One of two posts that carry a 0.25 kg tilting camera on a drone; this one holds the motor. 800 a year, outdoors.

Origin on the tilt axis, at the post's camera-side face. x points away from the camera, y forward, z up.
- Motor: 35 mm base on x = 0, a spigot 14 mm across and 1.1 high, four M2 screws on a 10 mm radius at 45°. Peak torque 0.15 N m.
- Driver board, 37 mm, lies on x = 7.5, with M2 screws at y = ±15.5. The motor's lead reaches it through the centre.
- A round cover, 39.2 mm inside and notched 18.6 mm wide for the leg, slips over the post's head, with M1.6 screws at x = 4.7, 50° above and below the rearward direction.
- Floor plate at z = -55.5, M2 screws at x = 3.75, y = 24 and -12.
- A crossbar meets x = 0 at z = -51.9: a 2 mm dowel at y = 0, M2 screws at y = ±3.8.
- Two 1.1 mm wires rise from the floor at x = 4.5, y = 0, in a PVC sleeve 3.5 mm across that ends at z = -53.5.

The camera presses with 6 N over both posts.

The loads are small; what counts is that the axis stays true and that wires, board and motor share 7.5 mm of depth. One piece of 6061, milled and anodised, does it.

A disc of 39.1 mm fits inside the cover, on a leg 16 mm wide. Both are hollowed from outside down to a 2 mm floor. In the leg this leaves a channel with 1.5 mm flanges, far stiffer than a flat strip of the same weight, and the wires run up inside it to the board.

Where screws need depth, the pocket leaves islands: two for the board and two for the cover. The motor's spigot sits in a 14.02 mm bore, and a dowel hole locates the crossbar. About that one dowel the post could still turn 3° in its screw holes, which is 2.7 mm at the tilt axis, so its feet must be screwed flat to the floor plate before the crossbar's screws are tightened. Then alignment doesn't hang on screw clearance.

The feet are 2.5 mm thick and reach out fore and aft to their screws. The disc overhangs the rear one, where no driver fits from above, so that foot takes its thread and the screw comes from below.

The part in build123d (millimetres):

```python
"""Motor upright, in the aircraft's coordinates: the brief's origin lies at (-36.5, -54, 188.5), and x and y run opposite to the brief's."""

import math
from build123d import *

SIDES = (1, -1)  # left, right
SLIP = 0.02  # play of a locating fit, or interference of a small press fit
CORNER_R = 2.1  # inside corners of small milled pieces
PITCH = {1.6: 0.35, 2: 0.4, 3: 0.5}
CLEAR = {1.6: 1.8, 1.7: 2.0, 2: 2.4, 2.5: 2.9}  # clearance holes
FLUSH_D = 1.6
FLUSH_L = 5
FLUSH_THREAD = FLUSH_L + 0.7
UV_AT = (8.2, -54, 188.5)
TOP_MOTOR = dict(d=35, bell=34.4, base=4.5, plate=3, length=17.7, shaft=7, bore=5, bearing=(11, 3), screw=2, base_screws=10, bell_screws=6.5, count=4, spigots=(14, 8))
UPRIGHT_X, UPRIGHT_T, UPRIGHT_W, FOOT_T, FOOT_SCREW_YS = 36.5, 7.5, 16, 2.5, (-78, -42)
POD_D = 42
POD_X = (38, 50.5)
POD_WALL = 1.4
DISC_FLOOR = 2
DOWEL = (2, 6)
POD_SCREWS = (50, -50)
DRIVER_SCREW_R = 15.5
LEAD_X = -41
LEAD_HOLE = 3.5
BAR_SCREW = (3.8, 3.6)
IDLE_POCKETS = (2.5, 5.5)
PLATE_Z = 130.5
PLATE_T = 2.5


def polar(radius, angle):
    return radius * math.cos(math.radians(angle)), radius * math.sin(math.radians(angle))


def slope(angle):
    return math.tan(math.radians(angle))


def frame(origin, z_dir, x_near):
    """A place with its z along z_dir, and its x as near to x_near as can be."""
    z, x = Vector(z_dir).normalized(), Vector(x_near)
    return Location(Plane(origin, x - z * x.dot(z), z))


def rod(start, end, d, draft=0.0):
    """A pin, boss or hole from start to end; d at the start, narrowing by the draft."""
    start, end = Vector(start), Vector(end)
    length, plane = (end - start).length, Plane(start, z_dir=end - start)
    return Solid.make_cone(d / 2, d / 2 - length * slope(draft), length, plane) if draft else Solid.make_cylinder(d / 2, length, plane)


def turned(*profile):
    """A solid about z from its profile (r, z); a third number rounds that corner."""
    with BuildPart() as body:
        with BuildSketch(Plane.XZ) as half:
            Polygon(*(p[:2] for p in profile), align=None)
            for r, z, radius in (p for p in profile if len(p) > 2):
                fillet(half.vertices().sort_by_distance((r, z, 0))[0], radius)
        revolve(axis=Axis.Z)
    return body.part.solid()


def bored(holes):
    return [place * rod((0, 0, 0), (0, 0, -depth), d) for place, d, depth in holes]


def motor_screws(motor, part, grip):
    """Where the screws' heads bear on what is `grip` thick, in the motor's coordinates; z points away from the motor."""
    count = motor["count"]
    spots = [polar(motor[part + "_screws"], (90 if count == 3 else 45) + 360 * k / count) for k in range(count)]
    return [Pos(x, y, -grip) * Rot(180, 0, 0) if part == "base" else Pos(x, y, motor["length"] + grip) for x, y in spots]


TOP_MOTOR_PLACE = frame((-UPRIGHT_X, *UV_AT[1:]), (1, 0, 0), (0, 1, 0))
PLATE_TOP = PLATE_Z + PLATE_T


def plain_holes(places, d, depth):
    return bored((place, d, depth) for place in places)


def tapped(places, d, depth):
    """Blind threads; the tap drill runs on two pitches, and ends in its point."""
    core, end = (d - PITCH[d]) / 2, depth + 2 * PITCH[d]
    return [place * turned((0, 0), (d / 2, 0), (d / 2, -depth), (core, -depth), (core, -end), (0, -end - core * slope(31))) for place in places]


def upright_side(top):
    """An upright's leg and feet seen from the side (y, z)."""
    front, back = UV_AT[1] - UPRIGHT_W / 2, UV_AT[1] + UPRIGHT_W / 2
    toe, heel, foot = FOOT_SCREW_YS[0] - 3, FOOT_SCREW_YS[1] + 3.2, PLATE_TOP + FOOT_T
    with BuildSketch() as side:
        Polygon((toe, PLATE_TOP), (heel, PLATE_TOP), (heel, foot), (back, foot), (back, top), (front, top), (front, foot), (toe, foot), align=None)
        fillet([v for v in side.vertices() if abs(v.Y - foot) < 0.01 and front - 1 < v.X < back + 1], CORNER_R)
    return side.sketch


def foot_screws(side):
    """The motor upright's disc overhangs its heel, so that screw comes from below."""
    toe, heel = (Pos(side * (UPRIGHT_X + UPRIGHT_T / 2), y, PLATE_TOP + FOOT_T) for y in FOOT_SCREW_YS)
    return [toe, heel if side > 0 else heel * Pos(0, 0, -FOOT_T - PLATE_T) * Rot(180, 0, 0)]


def bar_dowel(side):
    """z points out of the crossbar's end."""
    return frame((side * UPRIGHT_X, UV_AT[1], PLATE_TOP + BAR_SCREW[1]), (side, 0, 0), (0, 1, 0))


def bar_screws(side):
    return [frame((side * (UPRIGHT_X + UPRIGHT_T - IDLE_POCKETS[1]), UV_AT[1] + j * BAR_SCREW[0], PLATE_TOP + BAR_SCREW[1]), (side, 0, 0), (0, 1, 0)) for j in SIDES]


def pod_screws():
    return [frame((-POD_X[0] - 3.2, UV_AT[1] + y, UV_AT[2] + z), (0, y, z), (1, 0, 0)) for y, z in (polar(POD_D / 2, angle) for angle in POD_SCREWS)]


def driver_screws():
    return [frame((-UPRIGHT_X - UPRIGHT_T - 1, UV_AT[1] + j * DRIVER_SCREW_R, UV_AT[2]), (-1, 0, 0), (0, 1, 0)) for j in SIDES]


(_, y, z), disc, outside = UV_AT, POD_D / 2 - POD_WALL - 0.05, Plane.YZ.offset(-UPRIGHT_X - UPRIGHT_T)
with BuildPart() as upright:
    with BuildSketch(outside) as side:
        add(upright_side(z))
        with Locations((y, z)):
            Circle(disc)
        fillet([v for v in side.vertices() if z - disc < v.Y < z - disc / 2], CORNER_R)
    extrude(amount=UPRIGHT_T)
    with BuildSketch(outside) as pocket:
        with Locations((y, z)):
            Circle(disc - 1.3)
            for angle in (0, 180, *POD_SCREWS):
                with Locations(Pos(*polar(DRIVER_SCREW_R + 3, angle)) * Rot(0, 0, angle)):
                    SlotCenterToCenter(6, 4.6, mode=Mode.SUBTRACT)
        with Locations((y, (PLATE_TOP + z) / 2 + 0.6)):
            Rectangle(UPRIGHT_W - 3, z - PLATE_TOP - 1.2)
        fillet([v for v in pocket.vertices() if v.Y < PLATE_TOP + 2 or abs(math.hypot(v.X - y, v.Y - z) - disc + 1.3) < 0.01 and abs(v.X - y) > 8], CORNER_R)
    extrude(amount=UPRIGHT_T - DISC_FLOOR, mode=Mode.SUBTRACT)
    add([rod((-50, y, z), (0, y, z), TOP_MOTOR["spigots"][0] + SLIP), bar_dowel(-1) * rod((0, 0, 0), (0, 0, 3), DOWEL[0] + SLIP), rod((LEAD_X, y, PLATE_TOP), (LEAD_X, y, PLATE_TOP + 2), LEAD_HOLE)], mode=Mode.SUBTRACT)
    add(plain_holes([foot_screws(-1)[0], *bar_screws(-1), *(TOP_MOTOR_PLACE * place for place in motor_screws(TOP_MOTOR, "base", DISC_FLOOR))], CLEAR[2], 3), mode=Mode.SUBTRACT)
    add([*tapped(pod_screws(), FLUSH_D, FLUSH_THREAD), *plain_holes([*driver_screws(), foot_screws(-1)[1]], 2, 9)], mode=Mode.SUBTRACT)

result = upright.part
```
